- An air shower of up to 500 kg is craned in whole, hanging on four eye bolts under a spreader. This part takes one bolt's pull into the top of a side cabinet.
- Datum: the bolt's axis, at the underside of the cabinet's 1.2 mm top sheet.
- The M12 bolt comes from above into a hexagon weld nut: 19 mm across flats, 10 mm high, with a 14.7 mm pilot.
- Cabinet walls to weld to: one 154.1 mm from the axis, the opposite one at 156.5 mm. The top sheet's turned-down edge stands before the latter, its face at 155.3 mm.
- Room crosswise: 28 mm to one side of the axis, 32 mm to the other.
- Load: a quarter of the weight, 1230 N upward. If the slings are uneven, two pads may carry it all.
- The cabinet is DC01, powder coated after welding.
- 1200 a year.

The top sheet alone would tear or buckle under a bolt, so the pull has to reach the walls on both sides. The pad is a beam between them, 308 mm long, and its moment is 1230 x 0.308 / 4 = 95 N m.

A flat 3 mm strip, 40 mm wide with the nut's hole in it, would see some 2500 MPa. I fold the strip's sides down by 35 mm to make a channel. At the hole its modulus is about 1520 mm³, so the stress is 62 MPa. With two pads carrying everything it is 125 MPa, still below the 140 MPa at which the softest DC01 yields.

The web lies against the top sheet, and the nut sits beneath it. The bolt therefore pulls the nut against the web, and the weld only has to stop it turning. The 14.8 mm hole centres the nut's pilot. Between the legs there are 34 mm, so the nut goes in easily.

Laser cutting and two bends make it, in a steel that welds to the cabinet.

CAD program (FreeCAD, mm):

```python
"""Lifting pad. A channel between the cabinet's walls; a quarter of the booth's weight stresses it to 62 MPa.
Drawn upside down: the web's face on z = 0 lies against the top sheet, and z runs down into the cabinet."""

import FreeCAD as App
import Part
from FreeCAD import Vector

SHEET = 1.2  # cabinets, base, roof and wall panels
PLATE = 3  # scroll sides, filter clamps, lifting pads and foot bearers
WELD_NUT_HOLE = 14.8
WIDTH = 1500
CHAMBER = 800  # wall to wall
FRAME_W = 868
SIDE_GAP = 3
NOTCH_X = FRAME_W / 2 + SIDE_GAP
CABINET_W = (WIDTH - CHAMBER) / 2
REBATE_X = NOTCH_X - CHAMBER / 2
INNER_X1 = CABINET_W - SHEET
LIFT_W = 40
LIFT_H = 35
LIFT_X0, LIFT_X1 = REBATE_X + SHEET, INNER_X1 - 2 * SHEET


def rounded_block(length, width, z, radius):
    """Block of height LIFT_H standing on z, its two long bottom edges rounded."""
    block = Part.makeBox(length, width, LIFT_H, Vector(-length / 2, -width / 2, z))
    edges = [e for e in block.Edges if abs(e.CenterOfMass.x) < 0.01 and abs(e.CenterOfMass.z - z) < 0.01]
    return block.makeFillet(radius, edges)


length = LIFT_X1 - LIFT_X0
outside = rounded_block(length, LIFT_W, 0, 2 * PLATE)
inside = rounded_block(length, LIFT_W - 2 * PLATE, PLATE, PLATE)
hole = Part.makeCylinder(WELD_NUT_HOLE / 2, 2 * PLATE, Vector(0, 0, -PLATE))
pad = outside.cut(inside).cut(hole).removeSplitter()

result = pad
Part.show(result)
```
